Supply, battery and data reach a motor's encoder through this nine-way socket, which is fixed in the encoder's plastic cover and must keep water jets out. With the cover's outer face as z 0 and the socket's centre as origin, the cover offers a recess of 20.3 x 18.9 mm, 0.6 mm deep, a round well of 7.6 mm for the leads and a 2 mm hole at (-7, 0). The plug wants nine pins of 0.6 x 0.4 mm in a square at 1.8 mm pitch, with tips at z 5, a square mouth of 12.4 mm from z 0.9 to 5.9 with one corner closed by 3 mm, and M2 threads at (4.6, 4.6) and (-4.6, -4.6). Leads join the pins at z -5.5; 100,000 are made yearly.

Water must not creep along the pins, so the socket is moulded round all nine, and round two brass nuts for the plug's screws. Glass-filled, flame-retardant PBT keeps the pins at their pitch.

A flange of 20 x 18.6 mm fills the cover's recess and is bonded there, which gives a wide sealing face. A 1.8 mm peg at (-7, 0) lets it in one way round. Below the flange a 7.4 mm spigot enters the well to z -2.5 and supports the pins' lower part.

The shroud is 14.6 mm square with walls of about 1.1 mm, and its rim stands 0.9 mm above the pin tips. The plug's key is one corner filled right up to the rim, so a wrongly turned plug stops before it touches a pin. Two other corners hold the nuts, each 3 mm long, in bosses that end at z 4.5, below the rim.

The part in CadQuery (millimetres):

```python
"""Encoder socket."""

import cadquery as cq

INSERT_D = 3
INSERT_L = 3
SHROUD_WALL = 1
PLATFORM_R = 3.5
PLATFORM_TOP = 32
SIGNAL_FLANGE, SIGNAL_FLANGE_H, SIGNAL_SINK = (20, 18.6), 0.9, 0.6
SIGNAL_SHROUD, SIGNAL_SHROUD_H = (14.6, 14.6), 5
WELL_D = 7.4
WELL_SPIGOT = 28.5
PIN_PITCH, PIN_T, PIN_W, PIN_TOP, PIN_END = 1.8, 0.4, 0.6, 37, 26.5
SIGNAL_INSERT, SIGNAL_KEY = (4.6, 4.6), 3
SOCKET_PEG_AT, SOCKET_PEG_D, SOCKET_PEG_H = (-7, 0), 1.8, 1.2


def rounded_rect(width, height, radius):
    return cq.Sketch().rect(width, height).vertices().fillet(radius).reset()


SIGNAL_PINS = [(i * PIN_PITCH, j * PIN_PITCH) for i in (-1, 0, 1) for j in (1, 0, -1)]
SIGNAL_INSERTS = [(k * SIGNAL_INSERT[0], k * SIGNAL_INSERT[1]) for k in (-1, 1)]
PIN_CORNERS = [(x, y - PLATFORM_TOP) for x, y in [(PIN_W / 2, PIN_END), (PIN_W / 2, 30.2), (PIN_W / 2 + 0.2, 30.4), (PIN_W / 2 + 0.2, 31.4), (PIN_W / 2, 31.6), (PIN_W / 2, PIN_TOP)]]
PIN_CORNERS += [(-x, y) for x, y in PIN_CORNERS[::-1]]


def make_signal_contact():
    return cq.Workplane("XZ").polyline(PIN_CORNERS).close().extrude(PIN_T / 2, both=True)


SIGNAL_BOSS_TOP = SIGNAL_FLANGE_H + INSERT_L + 0.6

top = SIGNAL_FLANGE_H + SIGNAL_SHROUD_H
half = SIGNAL_SHROUD[0] / 2 - 1.1 * SHROUD_WALL
# one corner, filled up to the rim, keys the plug
keyed = (
    cq.Sketch()
    .polygon([(-half, -half), (half - SIGNAL_KEY, -half), (half, SIGNAL_KEY - half), (half, half), (-half, half), (-half, -half)])
    .vertices()
    .fillet(1)
    .reset()
)

flange = (
    cq.Workplane("XY", origin=(0, 0, -SIGNAL_SINK))
    .rect(*SIGNAL_FLANGE)
    .extrude(SIGNAL_SINK + SIGNAL_FLANGE_H)
    .edges("|Z")
    .fillet(PLATFORM_R - 0.5)
    .faces(">Z")
    .edges()
    .fillet(0.4)
)
shroud = (
    cq.Workplane("XY", origin=(0, 0, SIGNAL_FLANGE_H))
    .placeSketch(rounded_rect(*SIGNAL_SHROUD, 2))
    .extrude(SIGNAL_SHROUD_H, taper=1)
)
mouth = cq.Workplane("XY", origin=(0, 0, top)).placeSketch(keyed).extrude(SIGNAL_BOSS_TOP - top)

# two other corners carry the plug's nuts
boss_plane = cq.Workplane("XY", origin=(0, 0, SIGNAL_BOSS_TOP))
bosses = (
    boss_plane
    .pushPoints([(1.3 * x, 1.3 * y) for x, y in SIGNAL_INSERTS])
    .placeSketch(rounded_rect(7.6, 7.6, 2.4))
    .extrude(SIGNAL_FLANGE_H - SIGNAL_BOSS_TOP, taper=-1, combine=False)
)
cavity = (
    cq.Workplane("XY", origin=(0, 0, SIGNAL_BOSS_TOP))
    .placeSketch(keyed)
    .extrude(SIGNAL_FLANGE_H - SIGNAL_BOSS_TOP, taper=1)
)
for boss in bosses.solids().vals():
    cavity = cavity.cut(cq.Workplane(obj=boss))

spigot = (
    cq.Workplane("XY", origin=(0, 0, -SIGNAL_SINK))
    .circle(WELL_D / 2)
    .extrude(WELL_SPIGOT - PLATFORM_TOP + SIGNAL_SINK + 1, taper=1)
)
# lets it into the cover one way round
peg = (
    cq.Workplane("XY", origin=(*SOCKET_PEG_AT, -SIGNAL_SINK))
    .circle(SOCKET_PEG_D / 2)
    .extrude(-SOCKET_PEG_H, taper=3)
)
nuts = (
    cq.Workplane("XY", origin=(0, 0, SIGNAL_BOSS_TOP - INSERT_L))
    .pushPoints(SIGNAL_INSERTS)
    .circle(INSERT_D / 2)
    .extrude(INSERT_L)
)

socket = flange.union(shroud).cut(mouth).cut(cavity).union(spigot).union(peg).cut(nuts)
contact = make_signal_contact()
for x, y in SIGNAL_PINS:
    socket = socket.cut(contact.translate((x, y, 0)))

result = socket
```
